- Axle for a track roller that carries a sliding boom. The roller must be changeable on site, with the pin drawn out to one side.
- Datum: the outer face of the outer cheek. Distances run inward.
- Outer cheek: 0 to 16 mm, bore 35.2 mm.
- Roller: 16 to 45 mm, bore 35 mm. Its inner ring must be clamped endwise, on faces up to 46 mm across.
- Inner cheek: 47 to 63 mm, bore 46.2 mm.
- A 12 mm keeper plate with an M10 thread is welded outside the outer cheek, in line with the pin. An M10 x 80 bolt is to be used.
- Radial load: 35 kN at most, on the roller's middle.
- Quantity: 600 a year.

The two cheek bores differ, so a stepped pin can go in from the inner side and clamp the roller on its way. The large end is 45.96 mm across and 23 mm long. Its shoulder presses the roller's ring against the outer cheek when the bolt, through an 11 mm bore, pulls on the keeper.

The small end is 34.96 mm, to slide through the roller. The pin is 67 mm long and stops 1 mm short of the keeper, so the bolt clamps the roller and not the pin's end.

Between cheek centres 47 mm apart, 35 kN gives about 410 N m. The bored section has a modulus of 4,150 mm³, so it bends at about 99 MPa, which C45 carries without hardening. It is turned from bar, drilled through and zinc-plated.

CAD program (FreeCAD, mm):

```python
"""Roller pin. A bolt through it into the keeper clamps the roller between its shoulder and the outer cheek.

z = 0 is the free face of the large end, 68 mm inward of the outer cheek's outer face; z runs outward, toward the keeper.
"""

import FreeCAD as App
import Part
from FreeCAD import Vector

NUTR_3580 = dict(grade="", bore=35, d=80, wide=29, face=46)  # rated 51 kN rolling and 72 standing; it carries 35 at most
NNTR_50130 = dict(grade="large ", bore=50, d=130, wide=65, face=63)  # 179 and 224 kN; in the toe of the base
LOAD_TRACK = (NNTR_50130, NUTR_3580, NUTR_3580)
CHEEK_T = 16
OUTER_CHEEK_T = (12, CHEEK_T, CHEEK_T)
PIN_GRIP = (100, 68, 68)
CLEAR = {3: 3.4, 4: 4.5, 5: 5.5, 6: 6.6, 8: 9, 10: 11, 12: 13.5}


def turned(*profile):
    """A round piece about Z from the corners (diameter, z) of its section."""
    points = [Vector(d / 2, 0, z) for d, z in profile]
    section = Part.Face(Part.makePolygon(points + points[:1]))
    return section.revolve(Vector(0, 0, 0), Vector(0, 0, 1), 360)


size = NUTR_3580

k = LOAD_TRACK.index(size)
d, face, shoulder, end = size["bore"] - 0.04, size["face"] - 0.04, PIN_GRIP[k] - OUTER_CHEEK_T[k] - size["wide"], PIN_GRIP[k] - 1

result = turned((CLEAR[10], 0), (face - 2, 0), (face, 1), (face, shoulder - 0.5), (face - 1, shoulder), (d, shoulder), (d, end - 1), (d - 2, end), (CLEAR[10], end))
Part.show(result)
```
